Two of these carry the battery current of a small drone, 5 A in hover and 10 A at most, from a sliding pack to the wires, so 200,000 a year are needed. Each is held by a 1.4 mm screw on top of a 1 mm deck, between ribs 3.8 mm apart, and from that screw the deck has an opening 3.4 to 6.7 mm rearward. The pack arrives from the rear with a flat terminal that stops 8.15 mm behind the screw, set 1.15 mm deep in a window that spans 3.7 to 11 mm below the deck's top. The window is 5 mm wide at 5.7 mm below the deck's top and tapers to 4.4 mm at its lower end. The contact must press on the terminal through vibration and many pack changes, with a wire soldered ahead of the screw.

The piece has to be spring and conductor at once, so it is phosphor bronze strip, 0.3 mm thick, blanked, formed and nickel plated.

The foot is 8 × 3.6 mm. The ribs keep it from turning, and its front end leaves room for the wire. From there the leaf bends down through the deck, leans 28° toward the pack and turns back at a rounded crown, which meets the terminal 9 mm below the deck's top. At 3.6 mm wide it has 0.5 mm a side in the window at the crown, and 0.4 mm at its tip.

Free, the crown stands 0.7 mm further back, and the pack presses it home. It flexes over the 8.1 mm below the upper bend, and over the 2.25 mm of the bend and the foot's end beyond the deck's edge, which take nearly the full lever of 9 mm. The 2 mm of foot between the screw's head and the deck's edge arch off the deck, and yield like another 0.5 mm there. So it pushes with about 110,000 × 0.0081 × 0.7/(8.1³/3 + 2.75 × 9²) = 1.6 N. The stress at the upper bend is 1.6 × 9 × 0.15/0.0081 = 270 MPa, which would bend soft strip for good, so the strip is spring-hard.

The part in CadQuery (millimetres):

```python
"""Bay contact. A spring leaf on a foot, as it sits against the pack; free, its second bend is tighter and the crown stands 0.7 further aft. Z = 0 under the foot, about the screw hole."""

import math
import cadquery as cq

SMALL_CLEAR = 1.6
CONTACT_T = 0.3
CONTACT_W = 3.6
CONTACT_FOOT, CONTACT_R = 8.0, 0.9
CONTACT_BENDS = [(90, 2.0), (-28, 5.8), (55, 1.2)]  # each bend and the straight after it: down through the deck, toward the pack, and back at the crown


def contact_path(t):
    """For the face t above the contact's underside: the start, middle and end of each bend, and the tip, as (y, z)."""

    def up(heading):
        return cq.Vector(math.sin(math.radians(heading)), math.cos(math.radians(heading)))

    spot, heading, bends = cq.Vector(CONTACT_FOOT / 2, t), 0, []
    for bend, length in CONTACT_BENDS:
        radius = t + (CONTACT_R if bend > 0 else -CONTACT_R - CONTACT_T)
        centre = spot - up(heading) * radius
        bends.append([centre + up(heading + bend * part) * radius for part in (0, 0.5, 1)])
        heading += bend
        spot = bends[-1][-1] + up(heading + 90) * length
    return bends, spot


under, under_tip = contact_path(0)
upper, upper_tip = contact_path(CONTACT_T)

profile = cq.Workplane("YZ").moveTo(-CONTACT_FOOT / 2, 0)
for start, middle, end in under:
    profile = profile.lineTo(start.x, start.y).threePointArc(middle, end)
profile = profile.lineTo(under_tip.x, under_tip.y).lineTo(upper_tip.x, upper_tip.y)
for start, middle, end in reversed(upper):
    profile = profile.lineTo(end.x, end.y).threePointArc(middle, start)

contact = (
    profile.lineTo(-CONTACT_FOOT / 2, CONTACT_T)
    .close()
    .extrude(CONTACT_W / 2, both=True)
    .faces(">Z")
    .workplane(origin=(0, 0, 0))
    .hole(SMALL_CLEAR)
)

result = contact
```
